Each wheel axle of a sewer crawler needs a housing for its bearings and seal, mounted on the outside of a 5 mm side cover. Measure outward from the cover's outer face.

- The cover has a 36 H7 recess, 3.3 deep, with a picked shim on its floor. Screws can come through the cover from inside. An O-ring groove of 52 mean diameter lies in its face.
- Two bearings, 12 x 28 x 8, sit side by side from -3 to 13. The cover must clamp their outer rings.
- A 15 x 24 x 7 lip seal runs on the axle's 15 mm collar, outboard of the bearings.
- The wheel's inner face turns at 10. It has a 38 mm recess whose floor is at 22.

The worst load is the crawler's whole 216 N on one tyre edge, 69 out. Inside is nitrogen at up to 1.5 bar; outside, up to 10 m of dirty water. Yearly need: 900.

Bearings, seal and spigot must share one axis, so I turn all three in one chucking, from 6061-T6, and anodise the piece.

The 28 mm bore ends at a shoulder at 13. The spigot stops at -2.6, so the inner bearing stands 0.4 proud and the cover clamps the outer rings, not the housing. The seal goes in from the same side, through the bearing bore, and rests against a 1 mm lip at the outer end.

The wheel shapes the outside. A 60 mm flange, 9 thick, covers the O-ring and leaves 1 mm to the wheel. A 35 mm nose reaches out to 21.3, inside the wheel's recess, with 0.7 left at its floor.

Four M3 threads on a 44 mm circle lie inside the O-ring and are blind, so no screw opens a leak path. The load tips the seat with 216 × 69 = 14.9 N m, which puts about 150 N on each of the two most loaded screws.

The part in build123d (millimetres):

```python
"""Bearing seat. The spigot ends short of the inner bearing's face, so that the cover clamps the outer rings against the shoulder."""

from math import cos, radians, sin
from build123d import *

LEFT = (1, 0, 0)
AFT = (0, 1, 0)
DOWN = (0, 0, -1)
PITCH = {2: 0.4, 2.5: 0.45, 3: 0.5, 4: 0.7, 5: 0.8, 6: 1, 8: 1.25}  # ISO 261 coarse
LEAD_IN = 0.4
GRIP = 0.01  # off a seat that a ring is pressed into
BEARING_X = 63
COLLAR_X = 79
SEAT_D = 60
SEAT_T = 9
SPIGOT_D = 36
SEAT_PCD = 44
SEAL_W, SEAL_X = 7, COLLAR_X + 0.3
TUB_HALF = 61
COVER_T = 5
COVER_X = TUB_HALF + COVER_T


def place(point, way, x_dir=None):
    """A place whose z axis points along way."""
    return Location(Plane(point, x_dir or (LEFT if abs(way[0]) < 0.5 else AFT), way))


def ring_of(pcd, count, start=0):
    return [(pcd / 2 * cos(radians(start + 360 * k / count)), pcd / 2 * sin(radians(start + 360 * k / count))) for k in range(count)]


def outline(*corners, mode=Mode.ADD):
    """A polygon; a third number rounds that corner."""
    points = [c[:2] for c in corners]
    if sum(a[0] * b[1] - a[1] * b[0] for a, b in zip(points, points[1:] + points[:1])) < 0:
        points.reverse()
    with BuildSketch(mode=Mode.PRIVATE) as shape:
        Polygon(*points, align=None)
        for u, v, r in (c for c in corners if len(c) == 3):
            fillet(shape.vertices().sort_by_distance((u, v, 0))[0], r)
    add(shape.sketch, mode=mode)


def turn(*rows):
    """Revolves rows of (diameter, z) about z; a third number chamfers that corner."""
    corners, points = [Vector(row[0] / 2, row[1]) for row in rows], []
    for k, (row, here) in enumerate(zip(rows, corners)):
        beside = (corners[k - 1], corners[(k + 1) % len(rows)])
        points += [here + (other - here).normalized() * row[2] for other in beside] if len(row) == 3 else [here]
    with BuildSketch(Plane.XZ, mode=Mode.PRIVATE) as half:
        outline(*[(p.X, p.Y) for p in points])
    revolve(half.sketch, Axis.Z)


def sink(points, way, *rows):
    """Round holes of rows (diameter, depth) in the face that looks along way."""
    with BuildPart(mode=Mode.PRIVATE) as tool:
        turn((0, 0), *[(d, -depth) for d, depth in rows], *([(0, -rows[-1][1])] if rows[-1][0] else []))
    with Locations(*[place(p, way) for p in points]):
        add(tool.part, mode=Mode.SUBTRACT)


def tap(points, way, d, depth):
    """A blind thread over its tapping hole."""
    core, deep = d - PITCH[d], depth + 1.6 * PITCH[d]
    sink(points, way, (d, 0), (d, depth), (core, depth), (core, deep), (0, deep + 0.3 * core))


inner, outer, end = BEARING_X + 0.4 - COVER_X, COLLAR_X - COVER_X, SEAL_X + SEAL_W + 1 - COVER_X
with BuildPart() as seat:
    turn((28 - GRIP, inner, LEAD_IN), (SPIGOT_D - 0.03, inner, LEAD_IN), (SPIGOT_D - 0.03, 0), (SEAT_D, 0, 0.3), (SEAT_D, SEAT_T, 2), (35, SEAT_T),
         (35, end, 1), (16, end), (16, end - 1), (24, end - 1), (24, outer, LEAD_IN), (28 - GRIP, outer))
    tap([(u, v, 0) for u, v in ring_of(SEAT_PCD, 4, 45)], DOWN, 3, 6)

result = seat.part
```
